Two settings on a rotary table, the zero of its dial and the place of its pointer, are locked by finger. One screw should serve both.

- Dial: a ring of 69 mm outer radius with a radial M6 thread right through. The screw's tip presses on a collar of 45 mm radius inside.
- The dial turns under a fixed bridge 83 mm from its axis. One leg of the bridge passes 8.5 mm from the screw's centreline.
- Pointer: 16 mm thick with a 6.2 mm slot, lying on a rail. The screw's head presses on it. The rail's M6 thread ends at the housing, 28 mm below the pointer's top.
- Tightening: about 0.5 Nm, with oily fingers and no tool.
- Coolant and chips.
- 240 a year, two for each table.

One screw clamps with its tip, the other with its head, and that limits the length. In the dial the shank must exceed 69 − 45 = 24 mm, or the head lands before the tip does. At the pointer it must stay under 28 mm, or the tip meets the housing first. I choose 26 mm, which leaves 2 mm either way.

The head is 15 mm across and 7 mm high, knurled for oily fingers. In the dial its top reaches 45 + 26 + 7 = 78 mm from the axis, 5 mm under the bridge, and its side passes the leg by 1 mm. It also covers the 6.2 mm slot well. At 0.5 Nm it clamps with about 0.5 / (0.2 × 0.006) = 420 N.

A 4.6 mm undercut, 1.5 mm long, lets the thread run out so that the head sits flat. The head's top is dished.

At 240 a year it is turned complete from free-cutting 11SMnPb30 bar. That steel rusts easily, so it is nickel plated.

CAD program (OpenSCAD, mm):

```openscad
// Thumb screw. The knurl round its head is drawn plain.

$fn = 96;

THUMB_L = 26;
THUMB_HEAD = [15, 7];  // diameter, height
THREAD_D = 6;
NECK = [4.6, 1.5];     // diameter, length
DISH_R = 5;
DISH_DEPTH = DISH_R * tan(30);
edge = 0.7;

module screw() {
    thread_r = THREAD_D / 2;
    neck_r = NECK[0] / 2;
    head_r = THUMB_HEAD[0] / 2;
    head_h = THUMB_HEAD[1];

    rotate_extrude()
        polygon([
            [0, -THUMB_L],
            // thread
            [thread_r - edge, -THUMB_L],
            [thread_r, -THUMB_L + edge],
            [thread_r, -NECK[1]],
            // neck
            [neck_r, -NECK[1]],
            [neck_r, 0],
            // head
            [head_r - edge, 0],
            [head_r, edge],
            [head_r, head_h - edge],
            [head_r - edge, head_h],
            // dished head
            [DISH_R, head_h],
            [0, head_h - DISH_DEPTH]
        ]);
}

screw();
```
